You're designing the wheel-side half of a small greased gearbox, 4,000 a year. The cover will follow your seam and joints.

Datum: output shaft axis at the seam; x runs toward the motor, depth toward the wheel.

- Shaft: 5.58 mm diameter at 1.5 deep, tapering to 5.42 at 9.4. The wheel puts 20 N on it at 27.5 deep.
- Steel pin, 2 mm, at x 11.25, ending 7.6 deep.
- Gears: radius 9.45 round the shaft, back face 1.35 deep; radius 7.15 round the pin, back face 4.0 deep.
- Motor: axis along x in the seam, 20 mm round with flats 15 apart parallel to the seam, front face at x 27, with a nose 6 mm across and 1.6 long. Its pinion, up to 5.25 mm across, turns on that axis from x 15.7 to 22.7.
- Two M3 bolts pass through at x 21, 8.75 either side.
- An elastic strap, 0.8 thick with a 3.6 x 4.8 eye, pulls away from the shaft with 4 N at x 31.5.

The wheel's hub begins 11 deep.

The part is all bosses, bores and a motor seat that open toward the seam, so I mould it in ABS and part it there. Walls are 1.4 mm round the gears and 1.05 mm round the motor, and the floor is 1.2 mm; at 9.4 mm deep it stays 1.6 mm short of the wheel's hub.

The shaft bore follows the shaft's taper with 0.15 mm play, so the play is even along its 7.9 mm length. Its boss stops 0.15 mm behind the gear. The pin sits in a blind boss that rises to the other gear's back face and carries its thrust.

Half a cradle holds the motor with 0.05 mm clearance. The strap catches on a hook with a 0.7 mm lip. A window beneath the lip lets the mould's core form it, so no slide is needed. Six 1.5 mm pegs line up the cover, and two pilot holes take 1.7 mm tapping screws. Bosses carry the M3 bolts across the hollow. A small drilled tab stands at the far end.

The part in CadQuery (millimetres):

```python
"""Gearbox case."""

import math
import cadquery as cq

DRAFT = 1
BOX_R, BOX_FRONT, BOX_HALF, BOX_WALL, BOX_CORNER = 11.25, 26.8, 9.4, 1.4, 4.5
ROOM_HALF = 8.2
CRADLE_END, CRADLE_R, CRADLE_HALF, CRADLE_PLAY = 38.5, 11.1, 8.6, 0.05
MOUNT_X, MOUNT_PITCH, MOUNT_D, MOUNT_BOSS_R = 21, 17.5, 3.2, 2.6
MOUNT_HOLES = [(MOUNT_X, s * MOUNT_PITCH / 2) for s in (1, -1)]
SHELL_BOSS_R = 2.4
SHELL_SCREWS = [(23.8, 5.4), (23.8, -5.4)]
SCREW_PILOT_D = 1.35
PEGS = [(x, s * y) for x, y in ((-8.2, 8.2), (7, 9.4), (24.6, 9.3)) for s in (1, -1)]
PEG_D = 1.5
PEG_L = 2
PEG_BOSS_R = 1.7
TAB_L, TAB_W, TAB_T, TAB_HOLE_D = 5, 5, 2.5, 2.8
HOOK_X, HOOK_L, HOOK_W, HOOK_LIP, HOOK_TOP = 31.5, 3, 3.8, 0.7, 10.4
HOOK_LIP_Z = 9.5
HOOK_WINDOW = (1.6, 4.8)  # lets the core form the hook's lip
PIN_D = 2
PIN_Z = -7.6
PIN_BOSS_D = 4.4
SHAFT_D = 5.4
SHAFT_L = 37
FLAT_L = 8
SHAFT_BOSS_D = 7.5
IDLER_SEAT_D = 5.7
SHAFT_SHOULDER = SHAFT_L / 2 - FLAT_L
SHAFT_PLAY = 0.15
PIN_SEAT_PLAY = 0.05
END_PLAY = 0.15
ROOM_FILLET = 0.5
MODULE = 0.5
CROWN_PINION, FIRST_WHEEL = (9, 0.4, 0.9, 1.55), (36, -0.4, 1.3, 1.25)
PIN_X = MODULE * (CROWN_PINION[0] + FIRST_WHEEL[0]) / 2
CROWN_Z = -4
FIRST_Z = -1.35
OUTPUT_Z = 4.95
MOTOR_X = 27
MOTOR_R = 10
MOTOR_FLATS = 15
NOSE_D = 6


def slope(degrees):
    return math.tan(math.radians(degrees))


def cone(x, y, z, bottom_r, top_r, height):
    return cq.Solid.makeCone(bottom_r, top_r, height, cq.Vector(x, y, z))


def box_plan(inset):
    return (
        cq.Sketch()
        .push([((BOX_FRONT - BOX_R) / 2, 0)])
        .rect(BOX_R + BOX_FRONT - 2 * inset, 2 * (BOX_R - inset))
        .reset()
        .vertices("<X")
        .fillet(BOX_CORNER - inset)
    )


def cradle(radius, half, start, end):
    """The upper half of the motor's cradle or of its pocket, with draft on both ends."""
    block = (
        cq.Workplane(origin=((start + end) / 2, 0, 0))
        .rect(end - start, 3 * radius)
        .extrude(half, taper=DRAFT)
    )
    return cq.Workplane("YZ", origin=(start, 0, 0)).circle(radius).extrude(end - start).intersect(block)


def shell_outside():
    """The outside that case and cover share; each is drawn with its seam on z = 0."""
    shell = (
        cq.Workplane()
        .placeSketch(box_plan(0))
        .extrude(BOX_HALF, taper=DRAFT)
        .faces(">Z")
        .edges()
        .fillet(0.4)
    )
    tab = (
        cq.Workplane(origin=(-BOX_R, 0, 0))
        .placeSketch(cq.Sketch().rect(2 * TAB_L, TAB_W).vertices().fillet(0.8))
        .extrude(TAB_T / 2, taper=DRAFT)
    )
    hook = (
        cq.Workplane("XZ")
        .polyline([(HOOK_X, CRADLE_HALF), (HOOK_X + HOOK_L, CRADLE_HALF), (HOOK_X + 0.8, HOOK_TOP),
                   (HOOK_X - HOOK_LIP, HOOK_TOP), (HOOK_X - HOOK_LIP, HOOK_LIP_Z), (HOOK_X, HOOK_LIP_Z)])
        .close()
        .extrude(HOOK_W / 2, both=True)
    )
    return (
        shell
        .union(cradle(CRADLE_R, CRADLE_HALF, BOX_FRONT - BOX_WALL, CRADLE_END))
        .union(tab)
        .union(hook)
    )


def wall_boss(x, y, radius, reach, angle):
    """A boss round (x, y) that runs into the wall; it widens towards the ceiling."""
    return (
        cq.Workplane(origin=(x, y, 0))
        .transformed(rotate=(0, 0, angle))
        .center(reach, 0)
        .slot2D(2 * (reach + radius), 2 * radius)
        .extrude(ROOM_HALF, taper=-DRAFT)
    )


def gear_room():
    """The hollow of a shell, round the bosses of its pegs and screws."""
    wall_x, wall_y = BOX_FRONT - BOX_WALL, BOX_R - BOX_WALL
    room = (
        cq.Workplane()
        .placeSketch(box_plan(BOX_WALL))
        .extrude(ROOM_HALF, taper=DRAFT)
        .faces(">Z")
        .edges()
        .fillet(ROOM_FILLET)
    )
    for x, y in PEGS[:4]:
        lean = 90 if x > 0 else 135
        room = room.cut(wall_boss(x, y, PEG_BOSS_R, PEG_BOSS_R, math.copysign(lean, y)))
    for (mx, my), (sx, sy) in zip(MOUNT_HOLES, SHELL_SCREWS):
        web = (
            cq.Workplane()
            .polyline([(mx, my), (sx, sy), (BOX_FRONT, sy), (BOX_FRONT, 2 * my)])
            .close()
            .extrude(ROOM_HALF)
        )
        room = (
            room
            .cut(wall_boss(mx, my, MOUNT_BOSS_R, wall_y - abs(my), math.copysign(90, my)))
            .cut(wall_boss(sx, sy, SHELL_BOSS_R, wall_x - sx, 0))
            .cut(web)
        )
    return room


def shell_blank(outside):
    """Walls, bosses and holes that case and cover share."""
    nose = (
        cq.Workplane("YZ", origin=(MOTOR_X + 1, 0, 0))
        .circle(NOSE_D / 2 + CRADLE_PLAY)
        .extrude(-BOX_WALL - 2)
    )
    window = cq.Workplane(origin=(HOOK_X - HOOK_WINDOW[0] / 2, 0, CRADLE_HALF - 1)).box(*HOOK_WINDOW, 2)
    tab_hole = (
        cq.Workplane(origin=(-BOX_R - TAB_L / 2, 0, 0))
        .circle(TAB_HOLE_D / 2)
        .extrude(TAB_T / 2, both=True)
    )
    shell = (
        outside
        .cut(gear_room())
        .cut(cradle(MOTOR_R + CRADLE_PLAY, MOTOR_FLATS / 2 + CRADLE_PLAY, BOX_FRONT, CRADLE_END + 1))
        .cut(nose)
        .cut(window)
        .cut(tab_hole)
    )
    for x, y in MOUNT_HOLES:
        shell = shell.cut(cone(x, y, 0, MOUNT_D / 2 + BOX_HALF * slope(DRAFT / 2), MOUNT_D / 2, BOX_HALF))
    return shell


def journal_bore(z):
    """The radius of a bore on the output shaft's long journal: it follows the journal's draft, so that its play is even."""
    return (SHAFT_D + (IDLER_SEAT_D - SHAFT_D) * (SHAFT_SHOULDER + z) / (SHAFT_SHOULDER + OUTPUT_Z) + SHAFT_PLAY) / 2


shaft_seat, pin_seat = END_PLAY - FIRST_Z, -CROWN_Z
case = shell_blank(shell_outside())
for x, d, z in ((0, SHAFT_BOSS_D, shaft_seat), (PIN_X, PIN_BOSS_D, pin_seat)):
    case = case.union(cone(x, 0, z, d / 2, d / 2 + (ROOM_HALF - z) * slope(DRAFT), ROOM_HALF - z))
case = (
    case
    .cut(cone(0, 0, shaft_seat, journal_bore(-shaft_seat), journal_bore(-BOX_HALF), BOX_HALF - shaft_seat))
    .cut(cq.Workplane(origin=(PIN_X, 0, 0)).circle((PIN_D + PIN_SEAT_PLAY) / 2).extrude(-PIN_Z))
    .cut(cone(PIN_X, 0, pin_seat, PIN_D / 2 + 0.3, PIN_D / 2 - 0.1, 0.4))
)
for x, y in SHELL_SCREWS:
    case = case.cut(cone(x, y, 0, SCREW_PILOT_D / 2 + 0.04, SCREW_PILOT_D / 2 - 0.04, ROOM_HALF))
case = case.union(cq.Workplane().pushPoints(PEGS).circle(PEG_D / 2).extrude(-PEG_L))
case = case.faces("<Z").edges().chamfer(0.3)

result = case
```
